- Output half of a slip clutch in a toy's gearbox. It drives the ring gear that swings the toy's body.
- Datum: the inner end of its plastic bearing, outward positive, in mm. The bearing runs from 0 to 11.5, and its bore tapers from 9.44 at 0 to 9.2 at 11.5; the piece enters from the inner side.
- Ring gear: 48 teeth, module 0.8, 20°, profile shift −0.25, teeth thinned by 0.16 for backlash, 24 mm centre distance, face from −8.7 to −1.7. A drum's flat face lies at −8.7, and must not be touched.
- Input half: its face is at 11.7, with six dogs between radii 2.4 and 4.2, flanks of 52°, 0.8 deep.
- A knurled 3 mm steel shaft is pressed in from the outer end, down to 2.3. It pulls outward with up to 21 N.
- Torque at slip 0.16 N m, about 85 rpm, greased.
- Yearly need: 100,000.

Pinion, journal and dogs are one acetal moulding, so the torque never has to pass through a press fit. The shaft inside only holds the spring's 21 N.

Twelve teeth of module 0.8 suit the 24 mm centres and give 4:1. At slip the teeth carry 0.16 / 0.0048 = 33 N over 6 mm of shared face, about 28 MPa at the root. The tooth profile is shifted outward, which thickens the roots of so small a pinion.

A flange 11.8 mm across closes the teeth and bears on the end of the bearing. It is also where the mould parts. Beyond it the journal, which tapers from 9.23 to 9 mm as the bore does, runs 10.9 mm into the bearing and ends in the six dogs.

The shaft's bore is 2.94 mm and 8.6 mm deep. A 3.4 mm core from the toothed end thins the middle of the pinion, and 1.6 mm of solid plastic stays between the two holes.

The model, in CadQuery:

```python
"""Clutch pinion.

z = 0 is its toothed end, 7.7 mm inward of the bearing's inner end, and z runs outward.
CLUTCH_FOOT, CLUTCH_SHOULDER, DOG_D and SHAFT_FOOT count from the toy's middle plane, from which the bearing's inner end is at 21.7.
"""

import math
import cadquery as cq

WALL = 1.6
DRAFT, BORE_DRAFT = 1, 0.6
PRESS = 0.06
COARSE = 0.8
SHIFT = 0.25
PINION_TEETH = 12
CLUTCH_FOOT, CLUTCH_SHOULDER, DOG_D, DOG_H, DOGS, DOG_FLANK, BARREL_D = 14, 21.5, 32.6, 0.8, 6, 52, 9
DOG_R = (2.4, 4.2)
SHAFT_D = 3
SHAFT_FOOT = 24


def polar(reach, angle):
    return (reach * math.cos(math.radians(angle)), reach * math.sin(math.radians(angle)))


def grown(r, height, draft):
    """The radius at the root of a drafted round whose tip has radius r."""
    return r + height * math.tan(math.radians(draft))


def turned(*points):
    """A solid of revolution about z, from (radius, z) points."""
    return cq.Workplane("XZ").polyline(points).close().revolve(360, (0, 0), (0, 1))


def tooth(teeth, module, shift):
    """One flank of an involute tooth of 20 degrees, from root to tip: (radius, half angle)."""
    pitch, pressure = teeth * module / 2, math.radians(20)
    base, root = pitch * math.cos(pressure), pitch + module * (shift - 1.25)
    tip = pitch + module * (shift + 0.9)

    def involute(r):
        a = math.acos(min(base / r, 1))
        return math.tan(a) - a

    half = module * (math.pi / 2 + 2 * shift * math.tan(pressure)) / (2 * pitch) + involute(pitch)
    return [(r, math.degrees(half - involute(r))) for r in (root, base, (base + tip) / 2, tip)]


def gear(teeth, module, height):
    """A spur gear with a tooth on +x, shifted out."""
    flank = tooth(teeth, module, SHIFT)
    profile = cq.Workplane("XY")
    for k in range(teeth):
        rising, falling = ([polar(r, 360 / teeth * k + side * a) for r, a in flank] for side in (-1, 1))
        profile = profile.lineTo(*rising[0]) if k else profile.moveTo(*rising[0])
        profile = (
            profile.lineTo(*rising[1])
            .threePointArc(rising[2], rising[3])
            .lineTo(*falling[3])
            .threePointArc(falling[2], falling[1])
            .lineTo(*falling[0])
        )
    return profile.close().extrude(height)


def dog(z):
    """One of the clutch's teeth, whose flanks ride over each other under overload."""
    lean = DOG_H / 2 / math.tan(math.radians(DOG_FLANK))

    def section(r):
        half = r * math.tan(math.pi / DOGS / 2)
        return [(-half - lean, z), (half + lean, z), (half - lean, z + DOG_H), (lean - half, z + DOG_H)]

    inner, outer = DOG_R
    return (
        cq.Workplane("YZ")
        .workplane(offset=inner)
        .polyline(section(inner))
        .close()
        .workplane(offset=outer - inner)
        .polyline(section(outer))
        .close()
        .loft(ruled=True)
    )


def make_clutch_pinion():
    shoulder, top = CLUTCH_SHOULDER - CLUTCH_FOOT, DOG_D - CLUTCH_FOOT
    collar_r, barrel_r = (BARREL_D + 2.8) / 2, BARREL_D / 2
    pinion = gear(PINION_TEETH, COARSE, shoulder - 1).union(
        turned(
            (0, shoulder - 1),
            (grown(collar_r, 1, DRAFT), shoulder - 1),
            (collar_r, shoulder),
            (grown(barrel_r, top - shoulder, BORE_DRAFT), shoulder),
            (barrel_r, top),
            (0, top),
        )
    )
    one = dog(top)
    for k in range(DOGS):
        pinion = pinion.union(one.rotate((0, 0, 0), (0, 0, 1), 360 * k / DOGS))

    # Press-fit bore for the shaft, with a lead-in at its mouth
    floor, bore_r, mouth_r = SHAFT_FOOT - CLUTCH_FOOT, (SHAFT_D - PRESS) / 2, SHAFT_D / 2 + 0.2
    pinion = pinion.cut(
        turned((0, floor), (bore_r, floor), (bore_r, top - (mouth_r - bore_r)), (mouth_r, top), (0, top))
    )

    # Cored hole in the toothed end
    depth = floor - WALL
    return pinion.cut(turned((0, 0), (grown(1.7, depth, DRAFT), 0), (1.7, depth), (0, depth)))


result = make_clutch_pinion()
```
